In a robot's base joint a large crossed roller bearing has to stand 36 above the fixed ring of a reducer, and this part carries it there. Reducer ring and bearing are both 190 across, the casting round them has a 194 bore that narrows to 191 at 3.5 below the top of the reducer's ring, and the reducer's hardened output, 162 across, turns inside and needs a grease seal 162 × 170 × 5 just above the ring. Twelve M6 screws on a 180 circle, from 15° in steps of 30°, pass through bearing and ring and clamp with 168 kN in all; three M5 screws at 30°, 150° and 270° must hold the part and the reducer before the bearing goes on. The bearing must be free to shift 0.1 each way while it is set true. It brings 1.3 kN of weight and up to 1,530 N m of tilt. Yearly need: 400.

The sleeve is a spacer in compression. At its foot the ring between 170 and 190, less the holes, has about 5,200 mm², so 168 kN presses it with 32 MPa. Aluminium 6061-T6 yields at 240, so steel would only add mass. The tilt adds 4 × 1,530 / (12 × 0.18) = 2.8 kN to the most loaded screw, well under its 14 kN of preload.

It is turned from tube, 163 inside and 193.7 outside, to clear the output and the casting's bore. A lip 2.5 long at the foot fits the reducer's ring with 0.04 of play and centres the sleeve. The lip at the top is 190.2 wide, which gives the bearing its room for setting.

The seal sits in a 170 counterbore at the foot. The M5 heads lie in counterbores 10 deep, so the bearing stands on a flat face.

CAD program (CadQuery, mm):

```python
"""Swivel sleeve. Its lip seal runs on the reducer's hardened and ground output ring, and keeps the gear's grease from the gauges.

The top of the reducer's fixed ring, on which the sleeve stands, lies at z = 55, and z runs toward the bearing."""

import cadquery as cq

LEAD_IN = 0.5
SLIP = 0.04  # pilots and spigots, off the shaft
CLEARANCE = 5.5
CLOSE_CLEARANCE = 6.4  # ISO 273, fine
COUNTERBORE = 9.5
SLEEVE_LIP = 2.5
CENTRING_PLAY = 0.2  # round a second bearing, within which it is set true to its reducer

grease_seal = (170, 5)  # in the sleeve: outside, width
across = 190
fixed_circle = 180
output_d = 162
retained = 30  # angle of the first of three screws that hold reducer and motor together
ring_top = 55
sleeve_top = 91
retained_at = 81
seal_d = across + 4

seal_across, width = grease_seal
c = LEAD_IN
bore, out = output_d / 2 + 0.5, seal_d / 2 - 0.15
low, high = ring_top - SLEEVE_LIP, sleeve_top + SLEEVE_LIP
ledge = ring_top + 0.5 + width
pilot, loose = (across + SLIP) / 2, (across + CENTRING_PLAY) / 2

sleeve_profile = [
    (bore + c, sleeve_top),
    (bore, sleeve_top - c),
    (bore, ledge),
    (seal_across / 2, ledge),
    (seal_across / 2, ring_top + 0.3),
    (seal_across / 2 + 0.3, ring_top),
    (pilot, ring_top),
    (pilot, low + 0.4),
    (pilot + 0.4, low),
    (out - c, low),
    (out, low + c),
    (out, high - c),
    (out - c, high),
    (loose + 0.4, high),
    (loose, high - 0.4),
    (loose, sleeve_top),
]

top = cq.Workplane("XY", origin=(0, 0, sleeve_top))

result = (
    cq.Workplane("XZ")
    .polyline(sleeve_profile)
    .close()
    .revolve(360, (0, 0, 0), (0, 1, 0))
    .copyWorkplane(top)
    .polarArray(fixed_circle / 2, 15, 360, 12)
    .hole(CLOSE_CLEARANCE)
    .copyWorkplane(top)
    .polarArray(fixed_circle / 2, retained, 360, 3)
    .cboreHole(CLEARANCE, COUNTERBORE, sleeve_top - retained_at)
)
```
